Wanted: the wing tip of a drone's starboard rear wing, which tilts with its rotor nacelle and also closes the nacelle's outboard side. Measure x outboard, y aft and z up from where the nacelle and tilt axes cross.

- Tip at about x 250. Chord 128 mm at x 34, thickness 12 above and 7.5 below the chord line at z −2.3; a slimmer tip is welcome.
- Match motors of 46 mm diameter at y −70 and 36 mm at y 76, and meet the inboard covers at x 0, keeping rain out of that seam.
- House a servo 12 mm thick, x 28 to 64, y −32 to 10, centred on z 0.
- Slide onto a 6 mm rod that stands out of the nacelle's frame to x 100 at y 22.5. Two M3 screws from below enter the frame's underside (z −6) at x 6.5, y −46 and 29.
- Let heat from a controller at y 34 to 69 escape.
- Air load 17 N in a gust, spread over the wing part.
- 120 a year.

Pod, wing and fittings would be several parts in sheet metal. Sintered in PA12 they are one hollow shell, open on the nacelle's side, where the powder comes out.

The servo sets the wall: at its forward end a 1 mm skin leaves under 1 mm above the case. Walls are a little thicker near the pod. A 1 mm web ties both skins together from x 68, past the servo, to the tip.

The gust's 17 N acts at about x 136, which is 118 mm beyond the frame's face at x 18, or 2.0 N m. The rod carries that in bending, so a block round its 6.3 mm hole joins both skins from x 40 to 102. The two screws hold the panel on and stop it turning about the rod, through 9 mm bosses with recessed heads.

The tip is 98 mm in chord and 10 mm thick, at x 248. A 0.9 mm tongue laps 4 mm behind the inboard covers and keeps rain out of the seam. Four slots below vent the controller, and two holes drain the pod.

CAD program (build123d, mm):

```python
"""Rear panel starboard: drawn with x outboard, then mirrored, so that the finished part lies at negative x."""

import math
from functools import cache
from build123d import *

PORT, STARBOARD = 1, -1
REAR = 1
UPPER, LOWER = 1, -1
BOND = 0.15  # glue line
PLAY = 2 * BOND  # in laser-cut and sintered holes and slots
SUBTRACT = Mode.SUBTRACT
END_FOIL = (128, 12, 7.5)
TIP_FOIL = (98, 6.5, 3.5)
FOIL = [(0, 0), (0.01, 0.25), (0.04, 0.48), (0.1, 0.7), (0.2, 0.89), (0.3, 0.98), (0.4, 1),
        (0.5, 0.97), (0.6, 0.87), (0.7, 0.72), (0.8, 0.52), (0.9, 0.28), (1, 0)]  # shares of chord and height
AXIS_AT, SPAR_RISE = 0.47, 2.3  # the tilt axis: its share of the chord, and its height above the chord line
ROD_D = 6
POD = [(-70, 23), (-35, 23.5), (0, 23.5), (40, 21.5), (76, 18.5)]  # y, radius
POD_WALL, PANEL_WALL, POD_SEAM = 1.2, 1.0, 0.4
POD_LAP, POD_DRAINS, POD_DRAIN = (4, 0.9, 0.25), (-20, 73.5), (2, 6)  # the tongue under the seam: reach, wall, play; y; diameter and x
POD_VENTS, POD_VENT = (47, 54, 61, 68), (7, 5, 9.5)  # under the speed controllers: y; length, width and x
COVER_END = 34
PANEL_TIP = 248
PANEL_RISE = (14, 0)
PANEL_KINK = 62
BLEND = [(10, 9.5), (16, 6.2), (22, 3), (28, 0.8), (34, 0)]  # x, swelling
BAR = 6
PANEL_SCREWS, PANEL_SCREW_X, PANEL_ROD_Y, PANEL_ROD_RUN = (-46, 29), 6.5, 22.5, (0, 100)
SERVO = (42, 12, 36)
SERVO_X = 28
ESC = (35, 20, 7)


def place(at, z, x=None):
    """A place whose own z points along z."""
    return Location(Plane(at, z_dir=z) if x is None else Plane(at, x_dir=x, z_dir=z))


def along_x(x, y=0, z=0, way=1):
    return place((x, y, z), (way, 0, 0), (0, 1, 0))


def downward(x, y, z):
    return place((x, y, z), (0, 0, -1), (1, 0, 0))


def length(run):
    return run[1] - run[0]


def slab(x=(-99, 99), y=(-999, 999), z=(-99, 499)):
    return Solid.make_box(length(x), length(y), length(z), Plane((x[0], y[0], z[0])))


def bore(d, at, run):
    """A cylinder along the z of a place."""
    return Solid.make_cylinder(d / 2, length(run), Plane(at * Pos(0, 0, run[0])))


def between(rows, at):
    """The row at a station, on curves that pass through the rows and never overshoot them."""
    k = max(i for i in range(len(rows) - 1) if rows[i][0] <= at or i == 0)
    h = rows[k + 1][0] - rows[k][0]
    t = (at - rows[k][0]) / h

    def slope(i, c):
        p, q = ((rows[j + 1][c] - rows[j][c]) / (rows[j + 1][0] - rows[j][0]) for j in (max(i - 1, 0), min(i, len(rows) - 2)))
        return 2 * p * q / (p + q) if p * q > 0 else 0

    return (at, *((1 - t) ** 2 * ((1 + 2 * t) * rows[k][c] + t * h * slope(k, c))
                  + t * t * ((3 - 2 * t) * rows[k + 1][c] + (t - 1) * h * slope(k + 1, c)) for c in range(1, len(rows[0]))))


def closed(*edges):
    """A wire through these curves, with straight lines across the gaps between them."""
    out = []
    for a, b in zip(edges, edges[1:] + edges[:1]):
        out += [a, Edge.make_line(a @ 1, b @ 0)] if (a @ 1 - b @ 0).length > 1e-5 else [a]
    return Wire(out)


def lofted(section, *runs):
    """One loft for each run of stations, end to end."""
    first, *rest = (Solid.make_loft([section(at) for at in run]) for run in runs)
    return first.fuse(*rest) if rest else first


def foil_curve(x, chord, height, way, inset=0.0, lift=-SPAR_RISE, stations=len(FOIL), strake=0.0):
    """One face of the aerofoil, from the nose aft; inset moves it square to itself, strake draws its nose forward."""
    crest = max(FOIL, key=lambda row: row[1])[0]
    spots = [Vector(x, (u - AXIS_AT) * chord - strake * max(1 - u / crest, 0) ** 2, way * f * height) for u, f in FOIL]
    legs = [(b - a).normalized() for a, b in zip(spots, spots[1:])]
    ways = [Vector(0, 0, way), *((a + b).normalized() for a, b in zip(legs, legs[1:])), legs[-1]]
    points = [p + Vector(0, t.Z, -t.Y) * way * inset + Vector(0, 0, lift) for p, t in zip(spots, ways)]
    if inset > 0:
        points[-1] = Vector(x, spots[-1].Y - inset / abs(legs[-1].Z), lift)
    points, steps = points[:stations], [math.sqrt(u) for u, _ in FOIL[:stations]]
    ends = [Vector(0, 0, (points[1].Z - lift) / steps[1]), (points[-1] - points[-2]) / (steps[-1] - steps[-2])]
    return Edge.make_spline(points, ends, parameters=steps, scale=False)


def blunt_foil(x, chord, above, below, edge, lift=-SPAR_RISE, strake=0.0):
    """A whole aerofoil, grown all round by the radius of its trailing edge."""
    top, bottom = (foil_curve(x, chord, height, way, -edge, lift, strake=strake) for height, way in ((above, UPPER), (below, LOWER)))
    tail = Edge.make_bezier(top @ 1, top @ 1 + (top % 1) * edge, bottom @ 1 + (bottom % 1) * edge, bottom @ 1)
    return Wire([top, tail, bottom.reversed()])


def foil_room(x, chord, above, below, inset, lift=-SPAR_RISE):
    """The room inside an aerofoil, cut square short of the trailing edge."""
    top, bottom = (foil_curve(x, chord, h, way, inset, lift, len(FOIL) - 1) for h, way in ((above, UPPER), (below, LOWER)))
    return closed(top, bottom.reversed())


def panel_row(wing, x):
    """Chord, heights and lift of the outer panel, which swells into the nacelle."""
    t = max(x - COVER_END, 0) / (PANEL_TIP - COVER_END)
    swell = between(BLEND, x)[1] if x < COVER_END else 0
    chord, above, below = (a + (b - a) * t + k * swell for a, b, k in zip(END_FOIL, TIP_FOIL, (1.2, 1, 1)))
    return chord, above, below, PANEL_RISE[wing] * max(x - PANEL_KINK, 0) / (PANEL_TIP - PANEL_KINK) - SPAR_RISE


def panel(wing, end, hollow=False):
    """The outer panel out to x = end, or the room inside it."""
    edge, knee = 0.5, min(end, COVER_END)

    def section(x):
        chord, above, below, lift = panel_row(wing, x)
        size = (x, chord - 2 * edge, above - edge, below - edge)
        return foil_room(*size, PANEL_WALL * (1.25 if x < 25 else 1) - edge, lift) if hollow else blunt_foil(*size, edge, lift)

    blend = [BLEND[0][0] + (knee - BLEND[0][0]) * k / 3 for k in range(4)]
    straight = [knee] + [x for x in (PANEL_KINK, end) if end > knee and (x == end or PANEL_RISE[wing])]
    return lofted(section, blend, *zip(straight, straight[1:]))


def pod(inset=0.0):
    """The nacelle's round body; its room is open at both ends."""
    ends = [POD[0][0] - inset, *(y for y, _ in POD[1:-1]), POD[-1][0] + inset]
    side = Edge.make_spline([Vector(inset - r, y, 0) for y, (_, r) in zip(ends, POD)])
    return Solid.revolve(Face(closed(side, Edge.make_line((0, ends[-1], 0), (0, ends[0], 0)))), 360, Axis.Y)


def pod_half(wing, end, end_wall, inside):
    """Half of the nacelle's shell with the wing that grows out of it; inside stays solid."""
    room = pod(POD_WALL).fuse(panel(wing, end - end_wall, hollow=True)).cut(*inside)
    with BuildPart() as part:
        add([pod(), panel(wing, end)])
        split(bisect_by=Plane.YZ.offset(POD_SEAM / 2))
        add(room, mode=SUBTRACT)
        with BuildSketch(Plane.XY.offset(-ESC[1] / 2)):
            with Locations(*[(POD_VENT[2], y) for y in POD_VENTS]):
                SlotOverall(*POD_VENT[:2])
            with Locations(*[(POD_DRAIN[1], y) for y in POD_DRAINS]):
                Circle(POD_DRAIN[0] / 2)
        extrude(amount=-15, mode=SUBTRACT)
    return part.part


def pod_tongue():
    """Runs the length of the pod behind both seams, and laps the covers."""
    reach, wall, play = POD_LAP
    run, inside = (POD[0][0] + 0.5, POD[-1][0] - 0.5), pod(POD_WALL + play + wall)
    root = pod(POD_WALL / 2) & slab((POD_SEAM / 2, 2.5), run)
    return [solid - inside for solid in (root, pod(POD_WALL + play) & slab((-reach, 1.5), run))]


@cache
def outer_panel(wing):
    screws = [downward(PANEL_SCREW_X, y, -BAR) for y in PANEL_SCREWS]
    web = slab((SERVO_X + SERVO[2] + 4, PANEL_TIP), (-9, -8))
    sleeve = slab((COVER_END + 6, PANEL_ROD_RUN[1] + 2), (PANEL_ROD_Y - 4.5, PANEL_ROD_Y + 4.5))
    with BuildPart() as part:
        add(pod_half(wing, PANEL_TIP, 1.5, [web, sleeve, *(bore(9, at, (0, 30)) for at in screws)]))
        add(pod_tongue())
        add(bore(ROD_D + PLAY, along_x(0, PANEL_ROD_Y), (COVER_END, PANEL_ROD_RUN[1] + 3)), mode=SUBTRACT)
        for at in screws:
            add([bore(3.4, at, (-1, 30)), bore(6.2, at, (3, 30))], mode=SUBTRACT)
    return part.part


part = outer_panel(REAR)
side = STARBOARD

result = part if side == PORT else part.mirror(Plane.YZ)
```
